This part is the robot's face, and it carries the sensors. Datum: the neck's output face, z up, y to the back.

- It stands on a round hub, 62 mm across at z = 6, held by four M2.5 screws on a 31 mm circle at 45°. They must be reachable from above.
- A 65 mm square lidar hangs upside down, its base at z = 145, centred on y = −18. It has four M3 screws on a 54 mm square, and its dome is 54 mm across, reaches 59 mm down and needs a view all round.
- A 90 × 25 × 25 mm depth camera, with two M3 holes 45 apart in its back, looks forward and 35° down through a 2 mm window.
- A crown sits on top at z = 174, an oval of 166 × 215 mm, on four M3 screws.
- Two cables with 8.8 × 3.8 mm plugs come up the neck's 12 mm bore and must stay hidden.

The sensors weigh 340 g. Indoor use, with knocks. 100 a year.

The lidar's view shapes this part. Its dome hangs where a face would be, so the face is left open, front and rear, and only a strut on each side joins chin and brow. Each strut still hides nearly 40° of the view, which I accept.

The struts are about 14 mm thick and hollow. A duct of about 8 × 21.5 mm in each takes one cable, plug and all. The ducts open downward in the chin, and the hub closes them, so cables are threaded straight and laid in afterwards.

The ducts meet across the chin, just ahead of the front two neck screws. Ducts 25 mm deep would reach back to y = −12 there, and cut away nearly a third of the seat under those screws' heads. So the ducts' rear wall stands at y = −15.5. That leaves 2 mm of wall beside the holes for the heads, and the plug still passes.

Such ducts, a sloping camera wall and a tray in one piece would need several moulds and cores. At 100 a year I print it in PA12 powder and paint it.

The tray's floor is 3 mm thick. The lidar's opening gives a long driver its way to the front two neck screws, and two 8 mm holes serve the rear ones. The camera's wall is 4 mm thick and leans with the camera.

The part in build123d (millimetres):

```python
"""Head frame."""

import math
from bisect import bisect
from collections import namedtuple
from functools import cache
from itertools import accumulate
from build123d import *

O, X, Y, Z = Vector(0, 0, 0), Vector(1, 0, 0), Vector(0, 1, 0), Vector(0, 0, 1)
COVER_WALL = 2.2
Module = namedtuple("Module", "d length bore flange disc front back seat pilot rear fixed_circle out_circle screw count out_screw out_count flex bearing stator gap board rated peak rpm grams")
MODULES = {
    "52": Module(52, 62, 12, 41, 4, 9, 26, 31, 41, 40.6, 46.5, 31, 2.5, 4, 2.5, 4, 28, "6703", 38, 27, "small", 3.5, 8.3, 80, 320),
    "60": Module(60, 63, 12, 48, 4, 9, 27, 32, 47, 46, 54, 37, 2.5, 4, 2.5, 4, 35.5, "6703", 43, 29, "small", 6.6, 23, 75, 450),
    "70": Module(70, 72.5, 18, 56, 5, 11, 33, 39, 56, 55.6, 63, 44, 3, 6, 3, 6, 43, "6705", 52, 37, "medium", 19.8, 42, 68, 730),
    "80": Module(80, 73, 18, 66, 5, 11, 34, 40, 63, 62, 73, 54, 3, 6, 3, 6, 51, "6705", 58, 41, "medium", 32, 69, 61, 900),
    "97": Module(97, 85.5, 27, 79, 6, 14, 41, 48, 78, 74, 88, 65, 4, 6, 4, 6, 63.5, "6707", 70, 50, "large", 48, 121, 54, 1500),
    "120": Module(120, 100.5, 32, 99, 7, 17, 48, 56, 98, 86, 109, 84, 5, 8, 5, 8, 81, "6708", 81, 58, "large", 94, 267, 44, 2520),
    "120S": Module(120, 84, 32, 99, 7, 14, 39, 47, 98, 92, 109, 84, 5, 8, 5, 8, 81, "6708", 87, 65, "large", 94, 267, 44, 2300),  # the compact hip unit
}
MODULES["85"] = MODULES["80"]._replace(d=85, length=79, back=40, seat=47, fixed_circle=75, out_circle=52, screw=4, count=12, out_screw=5, flex=63.5, grams=1400)
BROW = 174
HEAD_FLOOR = 138
HEAD_PLAN = (83, -110, 105)
FACE_OUTSIDE = [(81, 170), (78, 120), (72, 66), (58, 24), (34, 7), (0, 5)]
FACE_INSIDE = [(66, 170), (64, 120), (58, 68), (46, 37), (26, 25), (0, 23)]
FACE_SIDE = [(-40, 166), (-43, 90, 60), (-50, 30, 40), (-47, 0), (8, 0), (-6, 36, 40), (11, 166)]
FACE_BEVEL = (-37, -52, 8)  # round the face's opening: from y, to y, width there
LIDAR, TRAY = (Vector(0, -18, 145), 65, 27, 54, 59), 3  # base's underside, width, height, the dome's diameter and reach; the floor under it
CAMERA, BROW_WINDOW, BROW_TILT = (90, 25), Vector(0, -90, 153), 35  # length and section; the window's middle, and how far it and the camera look down, to see the hands and the floor
CROWN_SCREWS = [(-48, -52), (48, -52), (-36, 52), (36, 52)]


def quadrant(a, b, power, steps):
    """Points at even steps along a quarter of a superellipse, from (a, 0) to (0, b), and its length."""
    turns = [k * math.pi / 400 for k in range(201)]
    fine = [(a * abs(math.cos(t)) ** (2 / power) * (k < 200), b * math.sin(t) ** (2 / power)) for k, t in enumerate(turns)]
    run = [0, *accumulate(math.dist(p, q) for p, q in zip(fine, fine[1:]))]
    points = []
    for s in (run[-1] * k / steps for k in range(steps)):
        i = bisect(run, s) - 1
        t = (s - run[i]) / (run[i + 1] - run[i])
        points.append(tuple(u + (v - u) * t for u, v in zip(fine[i], fine[i + 1])))
    return [*points, (0, b)], run[-1]


def half_outline(row, way, steps, trim=0.0):
    """The spline round that half of a row which lies toward way (+-X or +-Y); its ends stop trim short of the parting."""
    z, x0, x1, y0, y1, front, back, mid = row
    centre = (y0 + y1) / 2 if way.X else 0
    if way.X:
        start, reach = Vector(mid + way.X * trim, centre, z), (x1 - mid if way.X > 0 else mid - x0) - trim
        wings = [(-Y, centre - y0, front), (Y, y1 - centre, back)]
    else:
        start, reach, power = Vector(mid, way.Y * trim, z), (y1 if way.Y > 0 else -y0) - trim, back if way.Y > 0 else front
        wings = [(-X, mid - x0, power), (X, x1 - mid, power)]
    sides, tangents = [], []
    for across, wide, power in wings:
        points, length = quadrant(wide, reach, power, steps)
        sides.append([start + across * u + way * v for u, v in points])
        tangents.append((way - across * max(0, 1.9 - power)).normalized() * (length / steps))
    return Edge.make_spline(sides[0] + sides[1][-2::-1], [tangents[0], -tangents[1]], parameters=list(range(2 * steps + 1)), scale=False)


def even(rows, pitch):
    """Rows at even steps, on curves that pass through the given ones and never overshoot them."""
    steps = [math.hypot(b[0] - a[0], max(abs(v - u) for u, v in zip(a[1:5], b[1:5]))) for a, b in zip(rows, rows[1:])]
    rates = [[(v - u) / h for u, v in zip(a, b)] for a, b, h in zip(rows, rows[1:], steps)]
    slopes = [rates[0], *([2 * p * q / (p + q) if p * q > 0 else 0 for p, q in zip(a, b)] for a, b in zip(rates, rates[1:])), rates[-1]]
    out, count = [], max(round(sum(steps) / pitch), 5)
    for i in range(count):
        s, k = i * sum(steps) / (count - 1), 0
        while k < len(steps) - 1 and s > steps[k]:
            s, k = s - steps[k], k + 1
        t, h = s / steps[k], steps[k]
        out.append(tuple((1 + 2 * t) * (1 - t) ** 2 * a + t * (1 - t) ** 2 * h * p + t * t * (3 - 2 * t) * b + t * t * (t - 1) * h * q
                         for a, b, p, q in zip(rows[k], rows[k + 1], slopes[k], slopes[k + 1])))
    return out


def body(rows, wall=0.0, way=None, trim=0.0, pitch=14, steps=6):
    """A smooth solid through rows, or the room a wall inside it; with way, only the half on that side, trim short of the parting."""
    rows = even([(*r, 0)[:8] for r in rows], pitch)
    if wall:
        near = [(rows[max(k - 1, 0)], rows[min(k + 1, len(rows) - 1)]) for k in range(len(rows))]
        rows = [(r[0], *(r[i] + wall * min(math.hypot(1, (b[i] - a[i]) / (b[0] - a[0])), 3) * (1 if i % 2 else -1) for i in range(1, 5)), *r[5:]) for r, (a, b) in zip(rows, near)]
    wires = []
    for row in rows:
        curve = half_outline(row, way or X, steps, trim)
        wires.append(Wire([curve, Edge.make_line(curve @ 1, curve @ 0) if way else half_outline(row, -X, steps)]))
    return Solid.make_loft(wires)


def rod(d, start, way, length):
    """A cylinder from start along way."""
    return Solid.make_cylinder(d / 2, length, Plane(origin=start, z_dir=way))


def block(x, y, z):
    """A box between two values on each axis."""
    return Solid.make_box(*(abs(b - a) for a, b in (x, y, z)), Plane((min(x), min(y), min(z))))


def outline(corners, plane=Plane.XY):
    """A face through corners (u, v) or (u, v, radius) on a plane."""
    face = Face(Wire.make_polygon([c[:2] for c in corners]))
    for u, v, radius in (c for c in corners if len(c) > 2):
        face = face.fillet_2d(radius, [min(face.vertices(), key=lambda p: math.hypot(p.X - u, p.Y - v))])
    return plane * face


def prism(corners, axis, span):
    """Corners (y, z) along X, (x, z) along Y or (x, y) along Z, between the two values of span."""
    plane = Plane.YZ if axis.X else Plane.XZ if axis.Y else Plane.XY
    return Solid.extrude(Pos(axis * span[0]) * outline(corners, plane), axis * (span[1] - span[0]))


def turned(profile, start=(0, 0, 0), way=Z):
    """A solid of revolution from corners (radius, height) or (radius, height, corner radius), standing on start along way."""
    return Plane(origin=start, z_dir=way) * Solid.revolve(outline(profile, Plane.XZ), 360, Axis.Z)


def one(shape):
    """The solid that a boolean leaves, without crumbs."""
    return max(Compound(shape).solids() if isinstance(shape, list) else shape.solids(), key=lambda s: s.volume)


Station = namedtuple("Station", "at out across clock", defaults=[0])  # a module's output face, the way it looks, and where its first screw lies


def circle(st, d, count, depth=0.0, first=0.0):
    """The points of a bolt circle, depth behind a station's face."""
    first += st.clock + (45 if count == 4 else 0)
    return [st.at - st.out * depth + st.across.rotate(Axis((0, 0, 0), st.out), first + 360 * k / count) * (d / 2) for k in range(count)]


OWN = Station(Vector(0, 0, 0), Z, X)


def rib(at, toward, way, wide, long, span):
    """A boss along way that is tied to the wall beside it."""
    plane = Plane(origin=at + way * span[0], x_dir=toward, z_dir=way)
    r = wide / 2
    edges = [Edge.make_three_point_arc((0, r), (-r, 0), (0, -r)), *Wire.make_polygon([(0, -r), (long, -r), (long, r), (0, r)], close=False).edges()]
    return Solid.extrude(plane * Face(Wire(edges)), way * (span[1] - span[0]))


HUB_TOP, CHIN_SEAT = 6, 11
CHIN_WAY = (13, 16, (17, -29, -15.5))  # width and top of the trough; half width, front and back of the opening


def horseshoe(points, span, grow=0.0):
    """The face's outline, seen from the front, as a prism along y."""
    half = [(x + grow * min(1, x / 50), z - grow * max(0, 1 - x / 70)) for x, z in points]
    line = Edge.make_spline([(x, span[0], z) for x, z in half + [(-x, z) for x, z in half[-2::-1]]])
    return Solid.extrude(Face(Wire([line, Edge.make_line(line @ 1, line @ 0)])), Y * (span[1] - span[0]))


def brim(wall=0.0):
    half, front, back = HEAD_PLAN
    rows = [(HEAD_FLOOR, 13 - half, half - 13, front + 23, back - 24, 3.2, 2.6), (154, 4 - half, half - 4, front + 9, back - 7, 3, 2.6), (BROW + bool(wall), -half, half, front, back, 2.8, 2.6)]
    return body(rows, wall, pitch=9, steps=7)


WINDOW_PLANE = Plane(origin=BROW_WINDOW, x_dir=X, z_dir=(-Y).rotate(Axis.X, BROW_TILT))
WINDOW_PLAN = [(-39, -10, 4), (39, -10, 4), (47, 11, 4), (-47, 11, 4)]
CAMERA_SEAT, CAMERA_WALL = WINDOW_PLANE.offset(-CAMERA[1] - 4.3), 4
LIDAR_SCREWS = [Vector(x, y, 0) for x in (-27, 27) for y in (-27, 27)]
CAMERA_SCREWS = [X * x for x in (-22.5, 22.5)]


def camera_wall():
    """Rises from the tray, and leans forward over the camera's back"""
    top, foot = (CAMERA_SEAT.from_local_coords((0, v, 0)) for v in (5, -CAMERA[1] / 2 - 1))
    back = -CAMERA_SEAT.z_dir * CAMERA_WALL
    return prism([(p.Y, p.Z) for p in (top, foot, Vector(0, foot.Y, HEAD_FLOOR + 1), Vector(0, (foot + back).Y, HEAD_FLOOR + 1), foot + back, top + back)], X, (-34, 34))


def chin_way():
    """Both ducts open downward in the chin, and a trough leads from there to the neck's bore; the hub closes them. So the cables are threaded straight, and laid in afterwards"""
    wide, high, (reach, front, back) = CHIN_WAY
    return [rib(O, -Y, Z, wide, -back + 1, (0, high)), prism([(-reach, back), (-reach, front + 6, 3), (-reach / 2, front, 3), (reach / 2, front, 3), (reach, front + 6, 3), (reach, back)], Z, (0, 12))]


@cache
def make_head_frame():
    """The open face and the tray under the crown."""
    m = MODULES["52"]
    band = one((horseshoe(FACE_OUTSIDE, (-70, 30)) & prism(FACE_SIDE, X, (-100, 100))).cut(horseshoe([(FACE_INSIDE[0][0], 175), *FACE_INSIDE[1:]], (-80, 40))))
    duct = one(horseshoe(FACE_OUTSIDE, (-37, -15.5), -3).cut(horseshoe([(FACE_INSIDE[0][0], 175), *FACE_INSIDE[1:]], (-40, -10), 3)) & block((-99, 99), (-99, 99), (0, 146)))  # its rear wall clears the heads of the front neck screws
    keep = [rod(9, (x, y, 120), Z, 70) for x, y in CROWN_SCREWS] + [rod(9, LIDAR[0] + p, -Z, 10) for p in LIDAR_SCREWS]
    keep += [block((-100, 100), (-120, 120), (100, HEAD_FLOOR + TRAY)), WINDOW_PLANE * block((-70, 70), (-30, 30), (-4, 30))]
    opening = lambda y, grow: horseshoe([(FACE_INSIDE[0][0], 175), *FACE_INSIDE[1:]], (y, y + 1), grow).faces().sort_by(Axis.Y)[0].outer_wire()
    band = one(band.cut(Solid.make_loft([opening(FACE_BEVEL[0], -0.5), opening(*FACE_BEVEL[1:])], ruled=True)))
    with BuildPart() as frame:
        add([brim(), band, turned([(0, HUB_TOP), (31, HUB_TOP), (27, 13), (12, 19), (0, 19)])], clean=False)
        add(one(brim(COVER_WALL).cut(*keep)), mode=Mode.SUBTRACT, clean=False)
        add(camera_wall(), clean=False)
        add([duct, block((-60, 60), (-70, 60), (-5, HUB_TOP)), *chin_way(), rod(LIDAR[3] + 1, LIDAR[0] - Z * 10, Z, 11)], mode=Mode.SUBTRACT, clean=False)
        add([WINDOW_PLANE * prism(WINDOW_PLAN, Z, (-2, 0.01)), WINDOW_PLANE * prism([(x - math.copysign(2.5, x), y - math.copysign(2.5, y), 2) for x, y, _ in WINDOW_PLAN], Z, (-9, 0))], mode=Mode.SUBTRACT, clean=False)
        add(WINDOW_PLANE * prism([(-62, -24), (62, -24), (62, 4), (54, 12.5, 4), (-54, 12.5, 4), (-62, 4)], Z, (0, 30)), mode=Mode.SUBTRACT, clean=False)
        holes = [rod(d, p + Z * z, Z, 25) for p in circle(OWN, m.out_circle, 4) for d, z in ((2.9, 0), (5.2, CHIN_SEAT))]
        holes += [rod(8, p + Z * (HEAD_FLOOR - 1), Z, TRAY + 2) for p in circle(OWN, m.out_circle, 4) if p.Y > 0]  # for the driver
        holes += [rod(4, LIDAR[0] + p, -Z, 5.5) for p in LIDAR_SCREWS] + [CAMERA_SEAT * rod(3.4, p + Z, -Z, CAMERA_WALL + 2) for p in CAMERA_SCREWS]
        holes += [rod(d, (x, y, BROW - deep), -Z, 45) for x, y in CROWN_SCREWS for d, deep in ((3.4, -1), (6.2, 4))]
        add(holes, mode=Mode.SUBTRACT, clean=False)
    return one(frame.part)


result = make_head_frame()
```
